Inside a camera housing, this part carries a spectrograph with lens and detector, 0.87 kg together, so that the 32 mm lens is centred in its 32.4 mm hole and the slit stands square to the travel; 50 a year. Taking x and z in mm from the lens axis, the spectrograph has a 30 mm nose at the origin, M4 threads at x -13 and 57, z -27 and 29, and a 4 mm dowel hole at x 57, z 0. The housing has flat ledges at x below -22 and above 66, with M4 threads at x -27 and 71, z -18 and 32, and 4 mm dowels at x -27 and 71, z 7; there are 9 mm free behind the ledges' face, and ribs at z -33.5 to -28.5 leave only x -31 to 75 open.

The lens has just 0.2 mm a side in its hole, so position must come from fits and not from screws in clearance holes. The outline, the window and the screw holes are laser cut from 4 mm 6061 sheet. The 30.05 mm bore for the nose, the dowel holes and the dowel slot are then finished in one set-up, which ties lens, slit and housing together.

The bore centres the spectrograph, and one pressed dowel 57 mm away stops it turning. A round slip-fit hole at x -27 places the plate on the housing's dowels, and a slot at x 71, 4.02 mm high and 4.3 mm long in x, stops it turning. With two round holes, of 0.02 mm play each, the plate would go on only if its spacing and the housing's agreed within 0.02 mm, which two parts machined apart don't surely do. With the slot they may differ by 0.16 mm: 0.15 mm there and 0.01 mm in the round hole.

The plate is 108 mm wide where it rests on the ledges. Below z -24 it narrows to 88 mm, and so passes the ribs. The spectrograph's screws go in from behind, where their 4 mm heads have 9 mm of room; those for the housing stand outside the spectrograph's body. There is a window, 26 x 64 mm, beside the bore.

The part in CadQuery (millimetres):

```python
"""Optical plate. The lens axis lies at x = -22, z = 112; the face at y = 0 rests on the housing's ledges."""

import cadquery as cq

CLEAR = {2: 2.4, 3: 3.4, 4: 4.5, 5: 5.5, 6: 6.6, 8: 8.5}
DOWEL_D = 4
DOWEL_SEAT = 3.98
OPTIC_X = -22
BOX_H = 162
LEDGE_X = 44
OPTIC_Z = 112
BENCH_HALF, BENCH_Z, BENCH_T, BENCH_SCREWS = 54, (70, 152), 4, [(x, z) for x in (-49, 49) for z in (94, 144)]
SPECTRO_SCREWS = [(x, z) for x in (-35, 35) for z in (85, 141)]
SPECTRO_NOSE_D, SPECTRO_DOWEL, BENCH_DOWELS, BENCH_WINDOW = 30, (35, OPTIC_Z), [(-49, 119), (49, 119)], ((0, 26), (80, 144))
BENCH_SLOT_L = 4.3  # along x, for the second of the housing's dowels


def block(x, z, r):
    """A cuboid between limits, as thick as the plate, with its edges along y rounded."""
    return (
        cq.Workplane("XZ")
        .moveTo(sum(x) / 2, sum(z) / 2)
        .rect(x[1] - x[0], z[1] - z[0])
        .extrude(BENCH_T)
        .edges("|Y")
        .fillet(r)
    )


def make_optical_plate():
    plate = (
        block((-BENCH_HALF, BENCH_HALF), (BOX_H / 2 + 7, BENCH_Z[1]), 4)
        .union(block((-LEDGE_X, LEDGE_X), BENCH_Z, 4))
        .cut(block(*BENCH_WINDOW, 4))
    )
    plate = plate.pushPoints([(OPTIC_X, OPTIC_Z)]).circle((SPECTRO_NOSE_D + 0.05) / 2).cutBlind(BENCH_T)
    plate = plate.pushPoints([SPECTRO_DOWEL]).circle(DOWEL_SEAT / 2).cutBlind(BENCH_T)
    plate = plate.pushPoints(BENCH_DOWELS[:1]).circle((DOWEL_D + 0.02) / 2).cutBlind(BENCH_T)
    # stops the plate turning, and takes up the difference in the dowels' spacing
    plate = plate.pushPoints(BENCH_DOWELS[1:]).slot2D(BENCH_SLOT_L, DOWEL_D + 0.02).cutBlind(BENCH_T)
    return plate.pushPoints(BENCH_SCREWS + SPECTRO_SCREWS).circle(CLEAR[4] / 2).cutBlind(BENCH_T)


result = make_optical_plate()
```
